The output shaft of a servo motor carries the rotor, two bearings and an encoder. z is measured from the motor's rear face, in mm.

- Output: 6.345 across and plain, tip at z 79, from a mounting face at z 58.4.
- Bearings: bore 7, at z 16 to 22 and 51.6 to 57.6. Their inner rings are 10.8 across. The rear one is pressed on from the rear; the shaft enters the front one from behind.
- Rotor core: bore 9, pushed on from the rear, gripping from z 37.4 to 45.4, where its front face must stop.
- Encoder hub: bore 5, z 3 to 8.8, held by a set screw at z 5.3.

Loads are 31 N across at z 73, 13 N along the axis and 0.45 N m, at speeds up to 10,400 rpm. The output end stays bare in a dry room. We build 10,000 a year.

Every piece but the front bearing slides on from the rear, so the diameters rise from the tail to one collar: 4.99, 6.8, 7, 8.8, 9.01, then 10.4. The collar stops the core on one side and the front bearing on the other, and stays inside the bearing's inner ring. The step to 8.8 at z 22 stops the rear bearing.

Bending is highest where the shaft narrows to 6.345: 31 × 14.9 / 25.1 mm³ = 18 MPa. Strength therefore doesn't choose the steel. Stainless 303 turns well and keeps the bare output end from rusting.

The blank is turned from both ends, then the fitting diameters are ground in one holding so that they run true together. Over normal tolerances, the core's seat may be left with no press at all. A straight knurl, drawn here as a plain diameter, therefore carries the torque on the half next to the collar.

A flat, 0.5 deep, takes the set screw, so its burr can't jam the hub.

CAD program (CadQuery, mm):

```python
"""Shaft."""

import cadquery as cq

LENGTH = 58.4
SHAFT_D, SHAFT_TIP = 6.345, LENGTH + 20.6  # NEMA 23 shaft, 1/4 inch
SHEET_T, SHEETS, STACK_TOP = 0.35, 44, LENGTH - 13
STACK = SHEETS * SHEET_T  # nominal height of the stator's steel sheets, which sets the rotor core's length
CORE_L = STACK + 1
CORE_BORE = 9
CORE_POCKET_L = 8.4
CORE_Z = STACK_TOP - CORE_L
BEARING_BORE = 7
BEARING_W = 6
FRONT_BEARING_Z, REAR_BEARING_Z = LENGTH - 6.8, 16
LIP_Z = FRONT_BEARING_Z + BEARING_W
JOURNAL_D, COLLAR_D, CORE_SEAT_D = BEARING_BORE, 10.4, CORE_BORE + 0.01
NECK_D, TAIL_NECK_D, TAIL_D, TAIL_FLAT = 8.8, 6.8, 4.99, 2
TAIL_Z, HUB_TOP, FLAT_TOP = 3, 8.8, 7.2
LEAD_IN = 0.4  # chamfers at fits


def turned(corners):
    """A body of revolution about z through corners (r, z)."""
    return cq.Workplane("XZ").polyline(corners).close().revolve(360, (0, 0, 0), (0, 1, 0))


def shaft_profile():
    """(r, z) from the tail to the tip."""
    tail, neck, journal, body, seat, collar, out = (d / 2 for d in (TAIL_D, TAIL_NECK_D, JOURNAL_D, NECK_D, CORE_SEAT_D, COLLAR_D, SHAFT_D))
    shoulder, seat_z, collar_z, step = REAR_BEARING_Z + BEARING_W, CORE_Z + CORE_POCKET_L, STACK_TOP, LIP_Z + 0.5
    return [(tail - LEAD_IN, TAIL_Z), (tail, TAIL_Z + LEAD_IN), (tail, HUB_TOP), (neck - 0.2, HUB_TOP), (neck, HUB_TOP + 0.2), (neck, REAR_BEARING_Z - 0.5),
            (journal, REAR_BEARING_Z), (journal, shoulder), (body, shoulder), (body, seat_z - 0.5), (seat, seat_z), (seat, collar_z), (collar, collar_z),
            (collar, FRONT_BEARING_Z), (journal, FRONT_BEARING_Z), (journal, LIP_Z), (out, step), (out, SHAFT_TIP - LEAD_IN), (out - LEAD_IN, SHAFT_TIP)]


shaft = turned([(0, TAIL_Z), *shaft_profile(), (0, SHAFT_TIP)])

# flat for the encoder hub's set screw
flat = (
    cq.Workplane("XY")
    .box(TAIL_D, TAIL_D, FLAT_TOP, centered=(False, True, False))
    .translate((-TAIL_FLAT - TAIL_D, 0, 0))
)

result = shaft.cut(flat)
```
